A gimbal's camera swings between two brackets on a tube, which is upright while the gimbal is switched off and level in flight. This is the upper one, which carries the free-running end. Datum: the swing axis; z is measured along it from the gimbal's roll axis.

- Tube: 22.0 mm, parallel to the swing axis and 86 mm behind it, its top at z = 86, cross-drilled 3 mm at z = 78.
- Bearing: 16 mm outside, 5 mm wide, lower face at z = 87. Its inner ring, 10.6 mm across, and a hollow pin turn; wires come up through the pin.
- The bearing has to line itself up with the motor at the camera's other end before it is fixed.
- The camera sweeps a radius of 61 mm up to z = 70, and 54 mm up to z = 81.
- With the tube upright, a fixed arm passes overhead, and the bracket has to roll out from under it, about the roll axis: above z = 108 as far back as the tube's axis, and above z = 95 behind it.
- Load: 10 N at the bearing in a hard landing. Sway shows in the picture, so stiffness and low mass count.
- 1,000 a year.

Ten newtons at 86 mm is under 1 N m, so strength decides nothing here; stiffness per gram does. I mill the bracket from 6061, which at 1,000 a year needs no tooling and gives both bores in one set-up.

Seen from the side, it runs level over the camera from z = 85, then drops behind the sweep to grip the tube between z = 70 and 86. It is 28 mm wide. Pockets from both sides leave a 4 mm web with slanting ribs, like a lattice girder.

The tube's bore is 22.05 mm, a thin gap for adhesive. Two dowels in a 2.98 mm cross hole set the angle and hold if the bond fails.

The bearing's seat is 16.2 mm, loose on purpose: the bearing finds its line, and retaining compound then fixes it. It rests on a ledge round a 13 mm hole, which clears the turning inner ring. The seat stays open to the top at z = 104, so the wires can come out.

The part in build123d (millimetres):

```python
"""Upper elbow. The swing axis stands at x = 0, y = -42, and the tube's axis behind it at y = 44; z counts from the roll axis."""

import math
from build123d import *

BOND = 0.05
DOWEL_SEAT = 2.98
TILT_Y = -42
BOOM_D = 22
LINK_W = 28
LINK_WEB = 4
BAR_Y = 44
BAR_DOWELS = (-46, 0, 78)
UPPER_ELBOW = [(-57, 85), (13, 85), (28, 70), (59, 70), (59, 86), (30, 86), (12, 104), (-57, 104)]
UPPER_CELLS = [[(-29, 87), (-29, 102), (-14, 87)], [(-26, 102), (-11, 87), (4, 102)], [(-8, 87), (7, 102), (11, 102), (11, 87)], [(13, 100.5), (13, 87.5), (28, 72.5), (28, 85.5)]]
IDLER_Z = 87
IDLER_TOP = 104
IDLER_SEAT = 16.2  # the idler's 688 bearing lines itself up on its pin before the retaining compound sets


def outline(points, plane=Plane.XY, radius=0, inside=0):
    """A polygon, with a radius on all its corners, or on the inside ones only."""
    if sum(a[0] * b[1] - a[1] * b[0] for a, b in zip(points, points[1:] + points[:1])) < 0:
        points = points[::-1]
    hollow = [b for a, b, c in zip(points[-1:] + points, points, points[1:] + points) if (b[0] - a[0]) * (c[1] - b[1]) < (b[1] - a[1]) * (c[0] - b[0])]
    with BuildSketch(plane) as sketch:
        Polygon(*points, align=None)
        if inside:
            fillet([v for v in sketch.vertices() if any(math.dist((v.X, v.Y), p) < 0.01 for p in hollow)], inside)
        if radius:
            fillet(sketch.vertices(), radius)
    return sketch.sketch


def circles(d, spots=((0, 0),), plane=Plane.XY, bore=0):
    with BuildSketch(plane) as sketch:
        with Locations(*spots):
            Circle(d / 2)
            if bore:
                Circle(bore / 2, mode=Mode.SUBTRACT)
    return sketch.sketch


def side(x):
    return Plane.YZ.offset(x)


def lattice_link(profile, cells, ends, dowel_z, play=BOND, boss=0):
    """A link of the gimbal: its side profile, rounded ends, and pockets from both sides down to a web."""
    with BuildPart() as link:
        with BuildSketch() as plan:
            with Locations((0, sum(ends) / 2)):
                SlotCenterToCenter(ends[1] - ends[0], LINK_W, rotation=90)
            if boss:
                Circle(boss / 2)
                fillet(plan.vertices().filter_by(lambda v: 1 < v.Y < boss), 10)
        extrude(amount=120, both=True)
        extrude(outline(profile, Plane.YZ, inside=3.2), LINK_W, both=True, mode=Mode.INTERSECT)
        for cell in cells:
            for way in (1, -1):
                extrude(outline(cell, side(way * LINK_WEB / 2), 2.1), way * LINK_W, mode=Mode.SUBTRACT)
        with Locations((0, ends[1])):
            Hole((BOOM_D + play) / 2, 120)
        extrude(circles(DOWEL_SEAT, [(ends[1], dowel_z)], Plane.YZ), LINK_W, both=True, mode=Mode.SUBTRACT)
    return link.part


with BuildPart() as elbow:
    add(lattice_link(UPPER_ELBOW, UPPER_CELLS, (TILT_Y, BAR_Y), BAR_DOWELS[2]))
    with Locations((0, TILT_Y, IDLER_TOP)):
        CounterBoreHole(6.5, IDLER_SEAT / 2, IDLER_TOP - IDLER_Z)

result = elbow.part
```
